An inductive sensor must notice when a travelling beam leaves its permitted stroke. Your part is the target it sees.

The beam has a T-slot along its rear face, 8 mm wide, that takes M4 slot nuts. Datum: the slot's centre line at the beam's surface. The sensor, 8 mm in diameter, looks squarely at the beam from 29 mm to the side, and its face stands 9 mm above the surface. It works at a gap of 1 mm.

The target must be adjustable along the beam and stay parallel to it. After the sensor trips, the beam may run on 75 mm to its buffers and squeeze them by another 8 mm. The sensor must stay covered all that way. The target passes through a fixed opening that ends 10 mm above the surface and 36 mm to the side. On the slot's other side it passes fixed guide blocks, 8 mm from the centre line and from 1.3 mm above the surface upward.

One at each end of the stroke makes 600 a year.

Inductive sensors are rated on mild steel, so the flag is S235. It is sawn from 40 × 10 mm flat bar, which leaves only the tongue to mill and two holes to drill; then it is zinc plated.

Eight millimetres lie above the beam, which gives the 1 mm gap and leaves 2 mm under the opening. The other two millimetres form a tongue, 7.6 mm wide, that runs in the slot and keeps the flag parallel while it is slid to its place.

The flag reaches 34 mm to the side: 5 mm past the sensor's centre, so its whole face is covered, with 2 mm left to the opening. The bar's other 6 mm lie across the slot's centre line and stay 2 mm clear of the guide blocks.

Run-on is 75 + 8 = 83 mm, so the flag is 90 mm long. One shorter than 83 mm would release the sensor while the beam is still beyond its stroke. Two M4 screws 60 mm apart clamp it, with heads sunk 4.4 mm so they pass the opening.

The model, in OpenSCAD:

```openscad
// Limit flag.

$fn = 96;

CLEAR = 4.5;  // M4
SINK = 8;
SLOT_W = 8;
REAR_SLOT_X = 5;
LIMIT_X = 34;
// flags of flat bar 40 x 10 and 20 x 10
CAM_T = 8;
CAM_HEEL = 6;
CAM_PAST = 5;
CAM_TONGUE = 2;
CAM_SINK = 4.4;
LIMIT_L = 90;
LIMIT_SCREW_SPAN = 60;
LIMIT_REACH = LIMIT_X + CAM_PAST - REAR_SLOT_X;
TONGUE_W = SLOT_W - 0.4;
eps = 0.01;

// Clearance hole for a screw, counterbored from the upper face.
module screw_hole() {
    translate([0, 0, -CAM_TONGUE - eps])
        cylinder(d = CLEAR, h = CAM_T + CAM_TONGUE + 2 * eps);
    translate([0, 0, CAM_T - CAM_SINK])
        cylinder(d = SINK, h = CAM_SINK + eps);
}

// Lies on the beam at z = 0, its tongue in the rear slot.
module sensor_cam(reach, length, screws) {
    difference() {
        union() {
            translate([-CAM_HEEL, -length / 2, 0])
                cube([reach + CAM_HEEL, length, CAM_T]);
            cube([TONGUE_W, length, 2 * CAM_TONGUE], center = true);
        }
        for (y = screws)
            translate([0, y, 0])
                screw_hole();
    }
}

sensor_cam(LIMIT_REACH, LIMIT_L, [-LIMIT_SCREW_SPAN / 2, LIMIT_SCREW_SPAN / 2]);
```
